- Steadies the free end of a gearmotor that is flanged to a thin chassis wall, so that chain pull does not bend the wall.
- Datum: the motor's axis, 197 behind its mounting face.
- The motor's tail is 56 across there and must slide in lengthwise at assembly.
- Floor 63.5 below the axis, underside of a shelf 51 above it. Both are flat sheet and can be drilled.
- Load: 620 N across the axis, along the chassis, in either direction.
- A hand-release lever for the brake has its eye 25 nearer the mounting face, 23 to one side of the axis and 40 above it. The sheath of its M5 cable adjuster needs an anchor in line with that eye.
- Damp, with vibration.
- Two per vehicle: 120 a year.

The load runs along the chassis, so a plate standing in that plane takes it on edge. I bend 1.9 mm 5052 into a channel, with a 20 mm flange on the floor and another under the shelf. The shelf is nearer the axis, so its end takes 620 × 63.5 / 114.5 = 344 N, and the floor's end the other 276 N.

The tail passes through a 56.4 mm hole. Its 0.2 mm of play all round lets the motor slide in, yet catches it before the wall bends far.

The weak place is the strip beside the hole. At 76 mm width it is 9.8 mm wide. Taken as a beam 56 mm long, fixed at both ends, it sees 620 × 56 / 8 = 4,340 N mm, or about 143 MPa, against a yield near 190.

Clinch nuts in the flanges let the screws come from outside the floor and from above the shelf, where a tool reaches. One more nut, 46 mm from the axis, takes the cable adjuster in line with the lever's eye, so the cable pulls straight.

The model, in FreeCAD:

```python
"""Tail bracket. A channel on end about the gearmotor's tail: x runs along the chassis, y up. It also anchors the sheath of the brake's release cable."""

import math
import FreeCAD as App
import Part
from FreeCAD import Vector

THIN = 1.9
SKIN_T = 1.52
CLINCH = {4: (5.4, 7.9, 0.9, 2), 5: (6.4, 8.7, 0.9, 2)}  # a self-clinching nut: shank and body, across and high
GROUND_CLEARANCE = 140
FLOOR_Z = GROUND_CLEARANCE + SKIN_T
TYRE_D = 410
AXLE_Z = TYRE_D / 2
MOTOR_TAIL_D, MOTOR_PLAY = 56, 0.2
TAIL_WIDTH = 76
TAIL_FLANGE = 20
TAIL_SCREWS, TAIL_SCREW_AT = (-30, 30), 12.5
LEVER_ANGLE = 120
LEVER_REACH = 46
SHELF_Z = 256
Y = Vector(0, 1, 0)
Z = Vector(0, 0, 1)


def polar(r, degrees):
    return r * math.cos(math.radians(degrees)), r * math.sin(math.radians(degrees))


def rounded_block(width, low, high, bottom, top, radius):
    """A block centred on x = 0, with its two bottom edges along x rounded."""
    block = Part.makeBox(width, high - low, top - bottom, Vector(-width / 2, low, bottom))
    edges = [e for e in block.Edges
             if abs(e.CenterOfMass.x) < 1e-6 and abs(e.CenterOfMass.z - bottom) < 1e-6]
    return block.makeFillet(radius, edges)


LEVER_EYE = polar(LEVER_REACH, LEVER_ANGLE)
TAIL_ENDS = (FLOOR_Z - AXLE_Z, SHELF_Z - AXLE_Z)

low, high = TAIL_ENDS

# bent with an inside radius of one thickness
outside = rounded_block(TAIL_WIDTH, low, high, 0, TAIL_FLANGE, 2 * THIN)
inside = rounded_block(TAIL_WIDTH + 2, low + THIN, high - THIN, THIN, TAIL_FLANGE + 1, THIN)
bracket = outside.cut(inside)

holes = [Part.makeCylinder(MOTOR_TAIL_D / 2 + MOTOR_PLAY, THIN + 2, Vector(0, 0, -1), Z)]
holes.append(Part.makeCylinder(CLINCH[5][0] / 2, THIN + 2, Vector(*LEVER_EYE, -1), Z))
for x in TAIL_SCREWS:
    holes.append(Part.makeCylinder(CLINCH[5][0] / 2, high - low + 2, Vector(x, low - 1, TAIL_SCREW_AT), Y))

result = bracket.cut(holes).removeSplitter()
Part.show(result)
```
